Please design the bracket that carries a stepper motor under a machine bed, in line with a ball screw. Measure from the motor's axis, at its flange face.

The motor is NEMA 34: 86 square, a 73 pilot, and M5 screws on a 69.6 square that reach 8 past its flange. It weighs 3.8 kg, is 118 long behind the flange face, and holds 6 N m. Screw thrust goes elsewhere.

Above hangs a flat steel pad, 150 wide, with its face 45 above the axis. On one cross line, 10 ahead of the flange face, it has M8 threads at ±60 and 6 mm dowels at ±22 that stand 8 proud. A coupling guard begins 21 ahead of the flange face.

The motor must come off without losing its alignment. 150 a year.

Alignment decides this part: pilot bore, top face and dowel holes must agree. I mill it from 6061-T6, 20 mm thick, which leaves 1 mm to the guard.

The body is 90 mm square round the 73 mm bore, with 8.5 mm between the bore and the outside at the narrowest. Two ears, 22 mm deep, widen the top to 140 mm for the M8 screws. At ±60 mm a 13 mm screw head clears the 7 mm corner radius beside the body. The motor's 6 N m puts only 50 N on each screw over their 120 mm spacing.

The dowel holes are 10 mm deep. At ±22 mm the round bore has dropped away below them; on the centre line they would break into it. The four M5 threads are blind and 10 mm deep. The motor unscrews while the mount stays on its dowels.

The model, in build123d:

```python
"""Motor mount. The motor's axis is z, and y points up to the pad. z = 0 is the face toward the guard; the motor's flange face is at z = 20."""

import math
from typing import NamedTuple
from build123d import *

BACK = Vector(0, 1, 0)
UP = Vector(0, 0, 1)
FRONT = -BACK
DOWN = -UP
SIDES = (-1, 1)
CUT = Mode.SUBTRACT
LEAD_IN = 0.5
PITCH = {3: 0.5, 4: 0.7, 5: 0.8, 6: 1, 8: 1.25, 10: 1.5, 12: 1.75, 16: 2}
TAP_DRILL = {3: 2.5, 4: 3.3, 5: 4.2, 6: 5, 8: 6.8, 10: 8.5, 12: 10.2, 16: 14}
CLEARANCE = {3: 3.4, 4: 4.5, 5: 5.5, 6: 6.6, 8: 9, 10: 11, 12: 13.5}
COUNTERBORE = {5: 9.5, 6: 11, 8: 14}
PIN_D, PIN_L, DOWEL_PLAY, DOWEL_PRESS = 6, 16, 0.02, 0.03  # ISO 2338
BED_Z = 600
GUIDE_H = 30
PAD_T = 25


class Screw(NamedTuple):
    """A rolled ball screw with its DIN 69051 nut and its bearings."""
    d: float
    lead: float
    journal: float
    seat: float
    bearing_w: float
    thread_l: float
    stub: float
    nut_d: float
    nut_l: float
    flange_d: float
    flange_t: float
    flats: float
    circle: float
    m: int
    retainer: float
    retainer_holes: float
    groove: float
    clip_t: float


BIG = Screw(25, 10, 20, 42, 12, 12, 14, 40, 73, 62, 12, 48, 51, 6, 54, 41, 19, 1.2)  # SFU2510, 7004 and 6004
NIP = 0.3  # for the ball screw's own bearing block, not for this mount
SHOULDER = 6 + NIP
MOTOR_PILOT = 73
MOTOR_SQUARE = 69.6
NUT_H = 25
SEAT_Z, SADDLE_T = BED_Z - PAD_T - GUIDE_H, 19
TIE_FLANGE_T = 14
TIE_TOP = SEAT_Z - SADDLE_T - TIE_FLANGE_T
NUT_PAD_T = 8
Y_SCREW_Z = TIE_TOP + NUT_PAD_T + NUT_H
SCREW_PAD_T = 10
HANG = BED_Z - SCREW_PAD_T - Y_SCREW_Z
PILLOW_T = SHOULDER + 2 * BIG.bearing_w - NIP
EAR_W = 25
EAR_T = 22
EAR_HOLE = 15
EAR_R = 7
MOUNT_W, MOUNT_T, SUPPORT_PIN_PITCH = 90, 20, 44


class Holes(NamedTuple):
    """Like holes: mouths, drilling direction, drill, depth of the full diameter, thread and counterbore."""
    at: list
    way: Vector
    d: float
    depth: float
    blind: bool = False
    tap: int = 0
    tap_depth: float = 0
    head: float = 0
    sunk: float = 0
    reamed: bool = False

    def mirrored(self, plane):
        flip = lambda v: Vector(v) - plane.z_dir * 2 * Vector(v).dot(plane.z_dir)
        return self._replace(at=[flip(p) for p in self.at], way=flip(self.way))


def clear(m, at, way, through, sunk=0):
    return Holes(at, way, CLEARANCE[m], through, head=COUNTERBORE[m] if sunk else 0, sunk=sunk)


def blind(m, at, way, deep):
    return Holes(at, way, TAP_DRILL[m], deep + math.ceil(3 * PITCH[m]), True, m, deep)


def pinned(at, way, through=0, tight=False):
    """Reamed for a small dowel, which stands half in each piece."""
    return Holes(at, way, PIN_D - DOWEL_PRESS if tight else PIN_D + DOWEL_PLAY, through or PIN_L / 2 + 2, not through, reamed=True)


def row(count, pitch):
    return [(k - (count - 1) / 2) * pitch for k in range(count)]


def four(dx, dy, z, x=0, y=0):
    return [(x + i * dx / 2, y + j * dy / 2, z) for i in SIDES for j in SIDES]


MOUNT_BOLT = MOUNT_W / 2 + EAR_HOLE
MOUNT_HOLES = clear(8, [(s * MOUNT_BOLT, HANG - EAR_T, MOUNT_T / 2) for s in SIDES], BACK, EAR_T)
MOUNT_TAPS = blind(5, four(MOTOR_SQUARE, MOTOR_SQUARE, MOUNT_T), DOWN, 10)
PILLOW_PINS, MOUNT_PINS = (pinned([(x, HANG, t / 2) for x in row(2, SUPPORT_PIN_PITCH)], FRONT) for t in (PILLOW_T, MOUNT_T))
HANGING = (Align.CENTER, Align.CENTER, Align.MAX)


def drill(*groups):
    for g in groups:
        mouths = lambda down=0: Locations(*[Plane(Vector(p) + g.way * down, z_dir=-g.way) for p in g.at])
        with mouths():
            Cylinder((g.tap or g.d) / 2, g.tap_depth or g.depth, align=HANGING, mode=CUT)
            if g.sunk:
                Cylinder(g.head / 2, g.sunk, align=HANGING, mode=CUT)
            if g.blind:
                Cylinder(g.d / 2, g.depth, align=HANGING, mode=CUT)
        if g.blind:
            with mouths(g.depth):
                Cone(0, g.d / 2, 0.3 * g.d, align=HANGING, mode=CUT)


def outline(points, plane=Plane.XY):
    return Face(Wire.make_polygon([plane.from_local_coords(Vector(p)) for p in points]))


def turned(points, mode=Mode.ADD):
    revolve(outline(points, Plane.XZ), Axis.Z, mode=mode)


def seat(d, mouth, floor):
    """A bore on the z axis, with a lead-in at its mouth."""
    lead = mouth + math.copysign(LEAD_IN, floor - mouth)
    turned([(0, mouth), (d / 2 + LEAD_IN, mouth), (d / 2, lead), (d / 2, floor), (0, floor)], CUT)


def near(shapes, *points):
    return [shapes.sort_by_distance(Vector(p))[0] for p in points]


def eared_block(w, t):
    """A block that hangs from a pad by two ears, its axis along z."""
    with BuildSketch(mode=Mode.PRIVATE) as face:
        with Locations((0, HANG)):
            Rectangle(w, HANG + w / 2, align=(Align.CENTER, Align.MAX))
            Rectangle(w + 2 * EAR_W, EAR_T, align=(Align.CENTER, Align.MAX))
        fillet(near(face.vertices(), *[(s * w / 2, y) for s in SIDES for y in (HANG - EAR_T, -w / 2)]), EAR_R)
    extrude(face.sketch, t)


with BuildPart() as mount:
    eared_block(MOUNT_W, MOUNT_T)
    seat(MOTOR_PILOT, MOUNT_T, 0)  # NEMA 34 pilot
    drill(MOUNT_TAPS, MOUNT_HOLES, MOUNT_PINS)

result = mount.part
```
